- Diagonal that stiffens one side of a welded steel pedestal under a large robot.
- Datum: floor level, at the middle of that side.
- It runs from the lower rail, whose flat top is 145 mm up, to the upper rail, whose flat underside is 700 mm up. Both rails are 120 mm deep, measured into the frame.
- The corner leg's inner face is 495 mm from the middle. A mirrored diagonal fills the other half, and the two lean together at the top.
- Worst load: a crash into the robot's end stop twists the pedestal with 35 kN m about the vertical. Four sides, about 535 mm from the axis, share it, so each pair of diagonals takes 16 kN along its side.
- Indoors, dusty.
- 1,200 a year.

Sixteen kilonewtons along the side, shared by two diagonals leaning 31°, is 16 / (2 × sin 31°) = 16 kN in each. A 120 × 80 × 5 mm hollow section has about 1,840 mm², so it sees 9 MPa. Strength is ample, and the wide section is there for stiffness.

I use S235, which welds readily to the rails. Both rails are level, so the two end cuts are parallel and one saw setting of 31° does both. The piece is 647 mm long on its axis. With the 120 mm side in the plane of the frame it covers 474 mm of the 495 mm bay, which leaves about 11 mm at the leg and at the middle. Its 80 mm depth stays within the rails' 120 mm. It is painted with the finished frame.

The part in CadQuery (millimetres):

```python
"""Front brace, drawn upright: the origin is the middle of its length, z runs along it, and x is its 120 mm side.

In the frame it leans 31 degrees, its top toward the middle of the side. The origin then lies 422.5 mm above the floor and 247.5 mm along from that middle.
"""

import math
import cadquery as cq

PED, PED_H = 1150, 820  # square over the frame; top of the frame
TOP_RAIL, LEG, BRACE = (120, 120, 8), (80, 120, 6), (120, 80, 5)  # hollow sections
LOW_RAIL = (120, 60, 5)
LOW_RAIL_Z = 115
BRACE_GAP = 10  # from the middle of a side to each brace's top


def hollow_section(size, on, length):
    """A length of rectangular tube, centred on a plane."""
    w, h, wall = size
    tube = cq.Workplane(on).box(w, h, length)
    bore = cq.Workplane(on).box(w - 2 * wall, h - 2 * wall, length)
    along = cq.selectors.ParallelDirSelector(cq.Plane.named(on).zDir)
    return tube.edges(along).fillet(2 * wall).cut(bore.edges(along).fillet(wall))


BRACE_RISE = PED_H - TOP_RAIL[1] - LOW_RAIL_Z - LOW_RAIL[1] / 2


def brace_lean(leg):
    """The angle from upright at which a brace fills the bay between the middle of a side and a leg of that width."""
    bay = PED / 2 - leg - 2 * BRACE_GAP
    return round(math.degrees(math.atan2(bay, BRACE_RISE) - math.asin(BRACE[0] / math.hypot(bay, BRACE_RISE))))


lean = math.radians(brace_lean(LEG[0]))

half = BRACE_RISE / 2 / math.cos(lean)  # along the middle of the brace
reach = BRACE[0]  # well past its sides
drop = reach * math.tan(lean)

between_cuts = (
    cq.Workplane("XZ")
    .polyline([(-reach, half + drop), (reach, half - drop), (reach, -half - drop), (-reach, -half + drop)])
    .close()
    .extrude(BRACE[1], both=True)
)

result = hollow_section(BRACE, "XY", 2 * BRACE_RISE).intersect(between_cuts)
```
